A surge protector's plug disconnects itself when its disc overheats. This part lies on the disc's front face and brings current and heat to a low-melting joint beyond a plastic wall.

- Disc: either a varistor 34 mm square with 5 mm corner radii, or a gas tube 30 mm across. One part must fit both without overhanging.
- Wall: 1.2 mm thick, its front face 2.0 mm from the disc. Its 8 mm square window is centred 3 mm left of the disc's centre and 7.5 mm above it, seen from the front.
- Joint: a flat 10 mm wide spring strip lies on the wall's front face and is soldered to this part through the window with tin-bismuth, which melts at 138 °C. A slide pushes the strip sideways with about 4.5 N for years. The strip is also sprung to lift off when the solder melts, so it pulls at the joint all that time.
- Surge current: up to 30 kA, 8/20 µs.
- Air around the plug: up to 55 °C.
- Quantity: 400,000 a year.

The solder should follow the disc's temperature closely, so the way from disc to joint is one piece of copper. ETP grade conducts heat and current well, and nothing here has to spring. The lug is embossed and blanked from 0.8 mm strip, then tinned for soldering.

A flat plate would end behind the wall. A boss therefore rises 1.2 mm through the window, which brings its top level with the wall's front face, where the strip lies. Its flanks slope at 45°, and its 7.4 mm base leaves 0.3 mm all round in the window.

The top is 5 mm square with 1 mm corners, about 24 mm². The slide's 4.5 N puts 4.5/24 = 0.19 MPa of shear on the solder. The strip's own pull away from the wall comes on top. Creep under both loads together is still to be tested.

The plate is 25 mm square, to gather heat from much of the disc. Sharp corners would reach 17.7 mm from the centre and overhang the round tube. With 7 mm radii they reach 5.5 × √2 + 7 = 14.8 mm, inside its 15 mm.

The model, in CadQuery:

```python
"""Lug. The front electrode; its boss carries the disc's heat through the wall to the solder joint.

The back lies on the disc at Z = 0, and Z points to the front. Seen from there, X points right and Y up.
The disc's centre is at X = 0, Y = 19.5; DISC_Z and JOINT_Z are heights along Y.
"""

import cadquery as cq

RIB = 1.2
BLADE_T = 0.8
DISC_Z = 19.5
ELECTRODE = 25
JOINT_X = -3
JOINT_Z = 27
BOSS = 5
BOSS_R = 1


def block(root):
    """The boss's 45 degree frustum, one rib high, narrowing towards the front from `root`."""
    size = BOSS + 2 * RIB
    outline = cq.Sketch().rect(size, size).vertices().fillet(BOSS_R + RIB)
    return (
        cq.Workplane("XY", origin=(JOINT_X, JOINT_Z, root))
        .placeSketch(outline)
        .extrude(RIB, taper=45)
    )


lug = (
    cq.Workplane("XY")
    .center(0, DISC_Z)
    .rect(ELECTRODE, ELECTRODE)
    .extrude(BLADE_T)
    .edges("|Z")
    .fillet(7)
    .union(block(BLADE_T))
    .cut(block(0))
)

result = lug
```
